Power cord and safety rope, each 4 mm thick, leave the robot's top side by side near the rim of a flat disc of 112.5 mm radius. Design the cap over that exit. From the disc's centre and face: the two lines rise at (±6.5, −100.2), each in a soft eyelet with a 9 mm neck. A 10 mm shoulder on each eyelet must be trapped between cap and disc; its height will follow yours. Two 2.2 mm screws come up through the disc at (±11.9, −106.2) and reach 4.8 mm above its face. They also hang the cord's keeper from your part, so a hard push on the cord pulls on them. The rope's fall load is taken below the disc. Stay behind y −86, inside the rim and under 12 mm high. It is handled often and gets sprayed. Yearly need: 150,000.

A visible cap that also takes screw pull suits PC-ABS, moulded and then painted.

It is a hollow block, 30.8 mm wide and 7 mm high, with 1.6 mm walls. It runs from y −93.3 to 0.3 mm inside the disc's rim, where a 5 mm bevel removes the corner that would catch a hand or curtain.

Two 9 mm holes in the roof take the eyelets' necks, with 4 mm of roof left between them. The roof's underside, 5.4 mm above the disc, holds their shoulders down.

The screws enter two posts, 4.8 mm across at the roof, with pilot holes 5.3 mm deep for the 4.8 mm of screw. The posts stand so near the rim that full cylinders would break through the bevel, so they are trimmed to follow it inside. No screw shows from above. The block is open below, and its sides lean 1.5° for release.

The part in CadQuery (millimetres):

```python
"""Cord block."""

import math
import cadquery as cq

THIN_WALL = 1.6
DRAFT = 1.0
FINE_DRAFT = 0.6
PLAY = 0.3
SMALL_PILOT = 1.8
SMALL_BOSS = 4.8
DISC_R = 112.5
HANDLE_BEVEL = 5.0
BLOCK_Y, BLOCK_HALF, BLOCK_H = -93.3, 15.4, 7.0
EYELETS = [(-6.5, -100.2), (6.5, -100.2)]
EYELET_D = 9.0
BLOCK_SCREWS = [(-11.9, -106.2), (11.9, -106.2)]


def pins(spots, d, z0, z1, angle=DRAFT):
    """Round pins drawn from z0 to z1 and narrowing by the draft angle on their way."""
    length = abs(z1 - z0)
    end_r = d / 2 - length * math.tan(math.radians(angle))
    pin = cq.Solid.makeCone(d / 2, end_r, length, cq.Vector(0, 0, z0), cq.Vector(0, 0, z1 - z0))
    return cq.Workplane("XY").pushPoints(spots).eachpoint(lambda loc: pin.moved(loc))


def pilot(spots, d, mouth, floor):
    """Cored holes for thread-forming screws."""
    return pins(spots, d, mouth, floor, FINE_DRAFT)


def turned(*profile):
    """A solid of revolution about z, from corners (r, z)."""
    return cq.Workplane("XZ").polyline(profile).close().revolve(360, (0, 0, 0), (0, 1, 0))


def rim_block(half, y, height, inset=0.0):
    """A block that runs from y to the disc's rim and is bevelled there, or the room inside it."""
    rim, top, way = DISC_R - PLAY - inset, height - inset, math.copysign(1, y)
    y0, y1 = y + way * inset, way * (DISC_R + 5)
    body = (
        cq.Workplane("XY")
        .center(0, (y0 + y1) / 2)
        .rect(2 * (half - inset), abs(y1 - y0))
        .extrude(top, taper=1.5)
        .intersect(
            turned(
                (0, 0),
                (rim, 0),
                (rim, top - HANDLE_BEVEL + inset / 2),
                (rim - HANDLE_BEVEL + inset / 2, top),
                (0, top),
            )
        )
    )
    if not inset:
        body = body.edges().filter(lambda e: e.Center().z > 2.5).fillet(0.5)
    return body


posts = rim_block(BLOCK_HALF, BLOCK_Y, BLOCK_H, 0.8).intersect(pins(BLOCK_SCREWS, SMALL_BOSS, BLOCK_H, 0))
eyelets = cq.Workplane("XY", origin=(0, 0, BLOCK_H - 3)).pushPoints(EYELETS).circle(EYELET_D / 2).extrude(3)

block = (
    rim_block(BLOCK_HALF, BLOCK_Y, BLOCK_H)
    .cut(rim_block(BLOCK_HALF, BLOCK_Y, BLOCK_H, THIN_WALL))
    .union(posts)
    .cut(pilot(BLOCK_SCREWS, SMALL_PILOT, 0, BLOCK_H - 1.7))
    .cut(eyelets)
)

result = block
```
